A wheeled machine cabinet needs its rear right corner post. Sizes are in mm from the outer corner at the foot: a along the rear wall, b along the right wall, h up.
- The table's underside is at h = 682.5; a castor is under the foot. Load: 800 N, half of 160 kg.
- The rear opening starts at a = 64 and runs from h = 57 to 653. The right one starts at b = 66, from h = 57 to 582.
- Panels 12 deep sit flush in both, with a gap of 2.5, and need a stop behind their rims.
- Rails above and below carry their own stops, 14 wide, right up to the post's edges.
- A motor plate, front face at b = 60, h = 337 to 537, meets the inside of the right wall; another post is sized for the belts' pull.
- Cement dust and scale; 800 a year.

Weight hardly matters here. At the ends, where the section is smallest, 800 N on about 215 mm² is 4 MPa. What shapes the post is the two panels.

I fold it from one piece of 1.5 mm DC01, so that the corner, both rebates and both stops come from the same sheet and no strips have to be added. Laser and brake do this without special tools. From each wall the sheet turns in by 12 mm, the panel's depth, and then out into a 14 mm lip. The panel's rim starts 2.5 mm from the opening's edge, so it lands well on the lip.

The rails' stops reach the post's edges at the corners. The lips therefore end 2 mm short of them: they run from 73 to 637 mm above the foot at the rear, and from 73 to 566 mm on the right.

The right wall's return leaves 4.5 mm to the motor plate, which can so reach the wall behind it.

CAD program (build123d, mm):

```python
"""Rear right post."""

import math
from build123d import *

TABLE_Z = 760
TABLE_T = 2.5
FRAME_T = 1.5
UNDER_TABLE = TABLE_Z - TABLE_T
CAB_Z = 75
SILL_Z, LINTEL_Z = 132, 657
REAR_LINTEL_Z = 728  # the rear opening reaches up past the belts
RIGHT_POST = 64
POST_SIDE = 66
REBATE, LIP, LIP_GAP = 12, 14, 2


def tan(degrees):
    return math.tan(math.radians(degrees))


def folded(points, t):
    """The section of a folded sheet: one face follows the points, the metal lies to their left (t > 0) or right, inside radii are t."""
    p = [Vector(*q) for q in points]
    ways = [(b - a).normalized() for a, b in zip(p, p[1:])]
    across = [Vector(-w.Y, w.X) * t for w in ways]
    edges = [Edge.make_line(p[0], p[0] + across[0]), Edge.make_line(p[-1], p[-1] + across[-1])]
    for side in (0, 1):
        here = p[0] + across[0] * side
        for corner, a, b, na, nb in zip(p[1:], ways, ways[1:], across, across[1:]):
            corner += (na + nb) * (side / (1 + a.dot(b)))
            r = abs(t) * (2 if (a.cross(b).Z * t > 0) != bool(side) else 1)
            half = a.get_angle(b) / 2
            start, end = corner - a * r * tan(half), corner + b * r * tan(half)
            middle = corner + (b - a).normalized() * r * (1 / math.cos(math.radians(half)) - 1)
            edges += [Edge.make_line(here, start), Edge.make_three_point_arc(start, middle, end)]
            here = end
        edges.append(Edge.make_line(here, p[-1] + across[-1] * side))
    return Face(Wire.combine(edges)[0])


def corner_post(face, lintel=LINTEL_Z):
    """Its corner stands on the Z axis; the lips end short of the rails' lips."""
    section = [(REBATE, POST_SIDE + LIP), (REBATE, POST_SIDE), (0, POST_SIDE), (0, 0), (face, 0), (face, REBATE), (face + LIP, REBATE)]
    with BuildPart() as part:
        extrude(folded(section, FRAME_T), UNDER_TABLE - CAB_Z, dir=(0, 0, 1))
        for plan, top in (((20, 100), LINTEL_Z), ((100, 20), lintel)):
            for low, high in ((CAB_Z, SILL_Z + LIP + LIP_GAP), (top - LIP - LIP_GAP, UNDER_TABLE)):
                with Locations((REBATE - FRAME_T, REBATE - FRAME_T, low - CAB_Z)):
                    Box(*plan, high - low, align=Align.MIN, mode=Mode.SUBTRACT)
    return part.part


with BuildPart() as part:
    add(corner_post(RIGHT_POST, REAR_LINTEL_Z), rotation=(0, 0, 180))

result = part.part
```
